Under each of a mower's two spindles, this part carries a flat blade at 3,600 rpm. Heights are measured upward from the blade's seat. The 25 mm shaft ends 0.5 mm up and has an 8 mm parallel key; a 25 x 35 mm shim under the bearing's inner ring lies at 20 mm; the fixed bearing housing, 66 mm outside and 52 mm inside, ends at 14 mm. The blade is 5 mm thick and 50 mm wide, with two 11 mm holes 54 mm apart and a central hole for the shaft's M10 bolt. A blocked blade can draw 27 N m. Long wet grass tries to wrap round the shaft and reach the bearing. Yearly need: 600.

Grass decides the outline. The flange is 80 mm across, 7 mm wider than the housing all round, and 12 mm thick, so it leaves only a 2 mm gap under the housing's rim. A 44 mm boss rises inside the housing to the shim at 20 mm. The central bolt then clamps blade, holder, shim and inner ring as one stack.

Torque enters through a keyway broached in the 25 mm bore. It leaves through two M10 screws, tapped through the full flange, 27 mm from the axis. At 27 N m each screw takes 27 / 0.054 = 500 N.

C45 gives the threads and the keyway more strength than mild steel. The part is turned from bar. Boss and bore are cut in one chucking, so that the upper face runs true to the shaft; then the blade's seat is faced.

CAD program (CadQuery, mm):

```python
"""Blade holder. Its flange closes the housing's skirt against wrapping grass. Z points up, and the blade's seat lies at z = -57."""

import cadquery as cq

LEAD = 0.5  # lead-in at both ends of the bore
SHAFT_D = 25
KEY_W = 8
KEY_WAY = 3.3
BLADE_DROP = 62
BLADE_T = 5
SPINDLE_SEATS = (-36, 5)
HOLDER_D, HOLDER_T, HOLDER_PCD, BOSS_D = 80, 12, 54, 44
SHIM = (35, 25, 1)  # DIN 988, between each boss and its bearing's inner ring
HOLDER_TOP = SPINDLE_SEATS[0] - SHIM[2]


def keyway(z0, z1):
    """DIN 6885 keyway in a hub, toward +X."""
    return cq.Workplane("XY", origin=(0, 0, z0)).box(
        SHAFT_D / 2 + KEY_WAY, KEY_W, z1 - z0, centered=(False, True, False)
    )


def keyed_bore(z0, z1):
    r = SHAFT_D / 2
    bore = (
        cq.Workplane("XZ")
        .polyline([(0, z0), (r + LEAD, z0), (r, z0 + LEAD), (r, z1 - LEAD), (r + LEAD, z1), (0, z1)])
        .close()
        .revolve(360, (0, 0, 0), (0, 1, 0))
    )
    return bore.union(keyway(z0, z1))


HOLDER_Z = BLADE_T - BLADE_DROP
BLADE_SCREWS = [(0, e * HOLDER_PCD / 2) for e in (-1, 1)]

seat = cq.Workplane("XY", origin=(0, 0, HOLDER_Z))
holder = (
    seat.circle(HOLDER_D / 2)
    .extrude(HOLDER_T)
    .union(seat.circle(BOSS_D / 2).extrude(HOLDER_TOP - HOLDER_Z))
    .cut(keyed_bore(HOLDER_Z, HOLDER_TOP))
    .cut(seat.pushPoints(BLADE_SCREWS).circle(10 / 2).extrude(HOLDER_T))  # M10
)

result = holder
```
